- Holds the foot of a saw head's main column and is the vise's fixed jaw, for 400 saws a year.
- Datum: column axis at the vise table; x towards the bar, y towards the band. All in mm.
- Column: 60 diameter, fixed upright.
- Table: M8 threads at x -23 and 21, and 10 mm dowels standing 12 proud at x 46, all at y ±54.
- Bar up to 200 lies against x 61, gripped with up to 6.2 kN at z 100 by a jaw 134 wide and 119 high.
- The head's flat underside comes down to z 149 round a 68 hole. It needs an adjustable stop within x -86 to 56, y -62 to 58.
- A shipping strap hangs on an M8 bolt at x -46, z 32.
- Coolant and chips are about; the bar must not ride up.

The grip tips this part with 6.2 kN x 100 mm = 620 N m, and the column must stay upright beside it. A single grey iron casting does both jobs: the column's tower backs the jaw over more than half its width. It is sand cast without a core, and the bore is cut from the solid.

- Sole, dowel holes and bore are cut in one set-up, so the column stands square to the table.
- The bore is 59.96 mm, a press fit of 0.04 mm on the column, in a wall 16 to 18 mm thick.
- Four M8 screws hold the flange down. The two dowels sit under the jaw plate and keep its face square to the band.
- Seven V grooves, 1 mm deep and 15 mm apart, run across the face and keep the bar from lifting.
- An M8 thread in the top, at x 28, y -31, takes the stop bolt. Its head meets the underside just outside the 68 mm hole.

The model, in CadQuery:

```python
"""Column socket."""

import cadquery as cq

PITCH = {8: 1.25}
DRILL_POINT = 0.3  # diameters
DRAFT = 1
FILLET = 4
STOCK = 3
SPOT = 1.5
BED_W = 134
MAIN_X = -146
MAIN_D = 60
JAW_X = -85
JAW_H = 119
SOCKET_BORE = MAIN_D - 0.04
SOCKET_BOLTS = [(x, y) for x in (-23, 21) for y in (-54, 54)]
SOCKET_DOWELS = [(46, y) for y in (-54, 54)]
DOWEL_D = 10
DOWEL_DEPTH = 14
SOCKET_FLANGE, SOCKET_H, SOCKET_R = 20, 113, 48
STOP_BOLT_AT = (28, -31)
STOP_THREAD = 22
STRAP_X = -46
STRAP_Z = 32
GRIP_PITCH, GRIP_DEPTH = 15, 1
GRIP_ZS = range(GRIP_PITCH, JAW_H - GRIP_DEPTH, GRIP_PITCH)


def holes(d, places, z, depth):
    """Cutters for upright holes that start at height z."""
    return cq.Workplane("XY", origin=(0, 0, z)).pushPoints(places).circle(d / 2).extrude(depth)


def drilled(d, depth):
    """Blind holes that end in the drill's point."""
    return (
        cq.Workplane("XZ")
        .polyline([(0, 0), (d / 2, 0), (d / 2, depth), (0, depth + DRILL_POINT * d)])
        .close()
        .revolve(360, (0, 0, 0), (0, 1, 0))
    )


def tap_drill(d):
    return round(d - PITCH[d] + 0.001, 1)


def grip_grooves(face):
    """V grooves across a jaw's face keep the stock from lifting."""
    return (
        cq.Workplane("XZ")
        .pushPoints([(face, z) for z in GRIP_ZS])
        .polygon(4, 2 * GRIP_DEPTH)
        .extrude(BED_W / 2, both=True)
    )


def socket_casting():
    face, half = JAW_X - MAIN_X, BED_W / 2
    flange, top = SOCKET_FLANGE + SPOT, SOCKET_H + SPOT
    parting = (0, 0, -STOCK)

    tower = (
        cq.Sketch()
        .circle(SOCKET_R)
        .push([(face / 2, 0)])
        .rect(face, 84)
        .push([(face - 1.5, 0)])
        .rect(43, 2 * (half + 20))
        .reset()
        .clean()
        .vertices(cq.selectors.BoxSelector((20, -43, -1), (face - 21, 43, 1)))
        .fillet(FILLET)
    )
    base = cq.Workplane("XY", origin=parting).box(
        2 * BED_W, 2 * BED_W, flange + STOCK, centered=(True, True, False)
    )
    casting = (
        cq.Workplane("XY", origin=parting)
        .placeSketch(tower)
        .extrude(JAW_H + STOCK, taper=DRAFT)
        .union(base)
        .edges(cq.selectors.BoxSelector((-100, -100, flange - 0.1), (100, 100, flange + 0.1)))
        .fillet(FILLET - 1)
    )

    x0, x1 = -SOCKET_R - 3.5, face + STOCK + 2
    sides = (
        cq.Workplane("XY", origin=((x0 + x1) / 2, 0, -STOCK))
        .placeSketch(cq.Sketch().rect(x1 - x0, BED_W).vertices().fillet(FILLET))
        .extrude(JAW_H + STOCK, taper=DRAFT)
    )

    behind_jaw = (
        cq.Sketch()
        .polygon([(-half, top), (face - 22, top), (face - 18, JAW_H), (-half, JAW_H), (-half, top)])
        .vertices(cq.selectors.NearestToPointSelector((face - 22, top, 0)))
        .fillet(FILLET)
    )
    step = cq.Workplane("XZ").placeSketch(behind_jaw).extrude(half, both=True)
    return casting.intersect(sides).cut(step)


face = JAW_X - MAIN_X
machined = cq.Workplane("XY", origin=(-BED_W, 0, 0)).box(
    BED_W + face, 2 * BED_W, BED_W, centered=(False, True, False)
)
part = (
    socket_casting()
    .intersect(machined)
    .cut(grip_grooves(face))
    .cut(holes(SOCKET_BORE, [(0, 0)], 0, JAW_H))
    .cut(holes(9, SOCKET_BOLTS, 0, SOCKET_FLANGE))
    .cut(holes(18, SOCKET_BOLTS, SOCKET_FLANGE, JAW_H))
)
for x, y in SOCKET_DOWELS:
    part = part.cut(drilled(DOWEL_D, DOWEL_DEPTH).translate((x, y, 0)))

# Blind threads, drilled three pitches deeper.
stop_drill = (
    drilled(tap_drill(8), STOP_THREAD + round(3 * PITCH[8], 1))
    .rotate((0, 0, 0), (1, 0, 0), 180)
    .translate((*STOP_BOLT_AT, SOCKET_H))
)
part = (
    part.cut(holes(16, [STOP_BOLT_AT], SOCKET_H, JAW_H))
    .cut(holes(8, [STOP_BOLT_AT], SOCKET_H, -STOP_THREAD))
    .cut(stop_drill)
    .cut(cq.Workplane("YZ", origin=(STRAP_X, 0, STRAP_Z)).circle(8).extrude(-STOCK))
    .cut(cq.Workplane("YZ", origin=(0, 0, STRAP_Z)).circle(4).extrude(-SOCKET_R))
)

result = part
```
